Needed: 400,000 a year of the last gear in the wheel drive of a robot vacuum cleaner.

Distances along the axle are from the inner bearing's face.
- It turns the axle at 89 rpm, with 0.1 N m rated and 0.3 N m at the peak, both ways.
- The driving pinion is acetal: 12 teeth, module 0.6, 20 degrees, profile shift +0.3. Its axis is 18 mm from the axle, its teeth lie from 2.8 to 8.5 mm, and the reduction is 4:1.
- The axle has a knurled seat, 6.6 mm across, from 0.8 to 7.8 mm, with a taper 0.6 mm long at each end.
- The outer bearing's face is at 8.6 mm. The gear also keeps the axle in place endways.
- Below 2.8 mm another gear turns, and comes within 6.6 mm of the axle's centre.
- The housing leaves a radius of 15.2 mm.
- Greased, closed against dust, and quiet.

A 4:1 step from 12 teeth gives 48, and (12 + 48) x 0.6 / 2 is the 18 mm asked for. A profile shift of -0.3 answers the pinion's +0.3. The tips are then 29.6 mm across, inside the housing. The pinion is acetal, so this gear is nylon: unlike plastics run more quietly and wear less.

The peak torque puts 0.3 / 0.0144 = 21 N on the teeth, spread over 5 mm of face.

The rim can't fill the whole length, because the neighbouring gear sweeps past underneath. So the teeth take the outer 5 mm, and a boss 11 mm across goes on inward for another 3.2. The gear is thus 8.2 mm long and grips the full 7 mm of knurl, with a bore of 6.52 mm on a 6.6 mm seat. Between bearing faces 8.6 mm apart, its length leaves 0.4 mm of end play.

A ring-shaped recess in the outer face leaves a web of 2.2 mm, so that rim, web and boss cool more evenly and the gear stays round.

The model, in build123d:

```python
"""Axle gear. z = 0 is the inner face of its teeth, 3.4 mm outward of the inner bearing's face, and z points outward.
AXLE and AXLE_GEAR_Z count from a point 6.8 mm inward of that bearing's face."""

from math import acos, cos, degrees, pi, radians, sin, tan
from build123d import *

DRAFT = 0.6
AXLE_GEAR = 48
AXLE_MODULE = 0.6
SHIFT = 0.3
BACKLASH = 0.1
AXLE = [(5.9, 1.4, 7), (6.6, 7, 15.2), (5.9, 15.2, 22), (5.2, 22, 33)]  # diameter, from, to


def slope(angle):
    return tan(radians(angle))


def toward(point, length, angle):
    return (point[0] + length * cos(radians(angle)), point[1] + length * sin(radians(angle)))


def outline(*corners):
    """A sketch through corners (x, y), or (x, y, radius) where one is rounded."""
    points, ends = [Vector(*c[:2]) for c in corners], []
    for k, corner in enumerate(corners):
        at, r = points[k], corner[2] if len(corner) > 2 else 0
        back, on = (points[k - 1] - at).normalized(), (points[(k + 1) % len(points)] - at).normalized()
        half = acos(max(-1, min(1, back.dot(on)))) / 2
        ends.append((at + back * r / tan(half), at + (back + on).normalized() * r * (1 / sin(half) - 1), at + on * r / tan(half)) if r else (at, None, at))
    edges = []
    for k, (start, middle, end) in enumerate(ends):
        if middle is not None:
            edges.append(Edge.make_three_point_arc(start, middle, end))
        if (ends[(k + 1) % len(ends)][0] - end).length > 1e-5:
            edges.append(Edge.make_line(end, ends[(k + 1) % len(ends)][0]))
    face = Face(Wire(edges))
    return face if face.normal_at().Z > 0 else -face


def post(at, d, z0, z1, draft=DRAFT):
    """A round boss or hole, d across at z0, that narrows toward z1."""
    plane = Plane((*at, z0), x_dir=(1, 0, 0), z_dir=(0, 0, z1 - z0))
    return Solid.make_cone(d / 2, d / 2 - abs(z1 - z0) * slope(draft), abs(z1 - z0), plane) if draft else Solid.make_cylinder(d / 2, abs(z1 - z0), plane)


def seat(at, d, z0, z1, lead=0.3, land=2.9):
    """A bore from its mouth at z0, with a lead-in chamfer; it has draft down to a plain land at its end."""
    way, taper = 1 if z1 > z0 else -1, max(0, abs(z1 - z0) - lead - land)
    r = d / 2 + taper * slope(0.8)
    return turned((0, z0), (r + lead, z0), (r, z0 + way * lead), *([(d / 2, z1 - way * land)] if taper else []), (d / 2, z1), (0, z1), at=at)


def turned(*corners, at=(0, 0), arc=360):
    """A profile of (radius, z) revolved about an upright axis; a part turn lies evenly about +y."""
    start = Rot(0, 0, 90 - arc / 2 if arc < 360 else 90)
    return Pos(*at) * start * Solid.revolve(Plane.XZ * outline(*corners), arc, Axis.Z)


def join(*solids):
    add(list(solids))


def cut(*solids):
    add(list(solids), mode=Mode.SUBTRACT)


def teeth(module, count, shift):
    """An involute spur gear at 20 degrees, with a tooth on +x."""
    pitch, pressure = module * count / 2, radians(20)
    base, tip, root = pitch * cos(pressure), pitch + module * (1 + shift), pitch + module * (shift - 1.25)
    half = (module * (pi / 2 + 2 * shift * tan(pressure)) - BACKLASH / 2) / (2 * pitch) + tan(pressure) - pressure
    start = base if base - root > 0.3 * module else root
    flank = lambda r: degrees(half - tan(acos(min(1, base / r))) + acos(min(1, base / r)))
    edges = []
    for k in range(count):
        at = lambda r, way, n=k: toward((0, 0), r, 360 * n / count + way * flank(r))
        edges += [Edge.make_three_point_arc(*(at(r, way) for r in (start, (start + tip) / 2, tip))) for way in (-1, 1)]
        edges += [Edge.make_line(at(tip, -1), at(tip, 1)), Edge.make_line(at(root, 1), at(root, -1, k + 1))]
        if start > root:
            edges += [Edge.make_line(at(root, way), at(start, way)) for way in (-1, 1)]
    face = Face(Wire.combine(edges)[0])
    return face if face.normal_at().Z > 0 else -face


AXLE_GEAR_Z = (10.2, 15.2)

wide, (d, start, _) = AXLE_GEAR_Z[1] - AXLE_GEAR_Z[0], AXLE[1]
with BuildPart() as gear:
    extrude(teeth(AXLE_MODULE, AXLE_GEAR, -SHIFT), wide)
    join(post((0, 0), 11, 0, start - AXLE_GEAR_Z[0], 1))
    cut(turned((5.5, wide), (11.6, wide), (11.4, 2.2), (5.7, 2.2)), seat((0, 0), d - 0.08, wide, -wide, land=2 * wide))

result = gear.part
```
